The caster wheels of our wheelchair have an open ring-shaped pocket on each side of the hub. It would fill with mud and hair, so each side needs a cover.

Measured from the wheel's axis and middle plane: the bearing boss has a radius of 15.9 mm and ends 21 mm out. The pocket runs from there to 48 mm radius, and its closed floor lies 2.5 mm out. Around it lies a flat ring, 48 to 53 mm in radius and 14 mm out, where the cover can sit. Openings between the spokes start beyond 53 mm and must stay clear. The fork's inner faces are 26 mm out and don't turn with the wheel.

The cover carries no load except knocks and a pressure washer. It sees sun, salt and rain. With two wheels a chair we need 10,000 a year.

Ten thousand identical thin dishes justify an injection mould. ASA stands up to sunlight without paint.

The cover is a shallow cone with a wall of about 1.5 mm. It rises from 15 mm at the rim to 20 mm at the boss, so it stays 1 mm below the boss's end and 6 mm from the fork. The centre hole has a radius of 16.2 mm, which leaves 0.3 mm round the boss. Left open, this gap would let in rain and the pressure washer's water, and about 30 ml could stand in the pocket with no way out. A bead of elastic adhesive closes it all round, at most 1 mm high so that it stays below the boss's end; boss and cover turn together, so nothing rubs there.

At the outside it rests on the flat ring and ends at 53 mm, level with the start of the spoke openings. A lip 3 mm deep drops into the pocket with about 0.2 mm play. It centres the cover while the adhesive on the ring sets, so no screws or clips are needed. This adhesive too is laid all round without a break, to keep out water from the spoke openings. The gate is at the rim.

The part in OpenSCAD (millimetres):

```openscad
// Caster cover.

$fn = 180;

CASTER_HUB_R = 53;
CASTER_DRUM_HALF = 14;

function unit(v) = v / norm(v);
function xy(c) = [c[0], c[1]];

// The arc of radius r that rounds corner p between its neighbours a and b.
function arc(a, p, b, r, steps = 12) =
    let (
        u = unit(a - p),
        v = unit(b - p),
        half = acos(u * v) / 2,
        centre = p + unit(u + v) * r / sin(half),
        middle = atan2(p[1] - centre[1], p[0] - centre[0]),
        sweep = -sign(cross(u, v)) * (90 - half)
    )
    [for (i = [0 : steps])
        let (t = middle + sweep * (2 * i / steps - 1))
        centre + r * [cos(t), sin(t)]];

// A face through corners [x, y] or [x, y, radius].
module rounded(corners) {
    n = len(corners);
    polygon([
        for (i = [0 : n - 1])
            let (c = corners[i])
            each len(c) > 2
                ? arc(xy(corners[(i + n - 1) % n]), xy(c), xy(corners[(i + 1) % n]), c[2])
                : [c]
    ]);
}

module turned(section) {
    rotate_extrude() rounded(section);
}

// adhesive seals it all round, on the ring and at the boss
module dish() {
    turned([
        [16.2, 20],
        [44, 18],
        [45, 17],
        [48, 17],
        [49, 16],
        [CASTER_HUB_R - 1, 15.5],
        [CASTER_HUB_R, 15],
        [CASTER_HUB_R, CASTER_DRUM_HALF],
        [47.8, CASTER_DRUM_HALF],
        [47.7, 11],
        [46.3, 11],
        [46.1, 15.4, 1.5],
        [43, 16.5, 4],
        [16.2, 18.5]
    ]);
}

dish();
```
